- Takes 24 V at 1.5 A from a floor dock into a robot that parks over it.
- Datum: the court. The dock's sprung contact meets this part's underside at 11.5 mm.
- Carrier: a nylon boss, 12.6 mm across, with a 4.3 mm hole; its lower face is at 14 mm and its upper face at 23.5 mm.
- On top, a crimped ring terminal, 0.8 mm thick with a 4.3 mm hole, must be gripped between metal faces, since nylon creeps.
- The robot parks a few millimetres off, so the face should be wide, with no edge to catch the dock's spring.
- Wet clay, drizzle, wiping at every docking.
- 200 a year.

A headed stud does both jobs: the head is the contact and the shank is the conductor. Free-cutting brass C360 turns fast and conducts well, and nickel plating keeps the wiped face from tarnishing.

The two given heights make the head 2.5 mm thick. I make it 10 mm wide, which gives the dock room to miss and stays within the 12.6 mm boss. A 0.5 mm chamfer takes off the edge that the spring would catch.

The 4.3 mm holes point to M4. Above the head the stud passes 9.5 mm of nylon, a 0.5 mm spring washer and a 3.2 mm nut. The terminal lies on that nut, under a 5 mm locknut, so it is clamped between metal whatever the nylon does. That adds up to 19 mm, and 21 mm leaves two turns of thread beyond the last nut.

The part in build123d (millimetres):

```python
"""Charging contact, drawn upside down: z runs down toward the court, from 0 at the boss's lower face, 14 mm above the court."""

from build123d import *

CONTACT_HEAD_D, CONTACT_HEAD_H, CONTACT_L = 10, 2.5, 21


def half_section(points):
    """The sketch of a turned piece, from its (radius, z) corners."""
    with BuildSketch(Plane.XZ) as section:
        with BuildLine():
            Polyline(*points, close=True)
        make_face()
    return section.sketch


CONTACT_STUD = [(1.5, -CONTACT_L), (2, 0.5 - CONTACT_L), (2, 0), (CONTACT_HEAD_D / 2, 0)]  # M4
CONTACT_HEAD = [(CONTACT_HEAD_D / 2, CONTACT_HEAD_H - 0.5), (CONTACT_HEAD_D / 2 - 0.5, CONTACT_HEAD_H)]
points = [(0, -CONTACT_L), *CONTACT_STUD, *CONTACT_HEAD, (0, CONTACT_HEAD_H)]

with BuildPart() as piece:
    revolve(half_section(points), Axis.Z)

result = piece.part
```
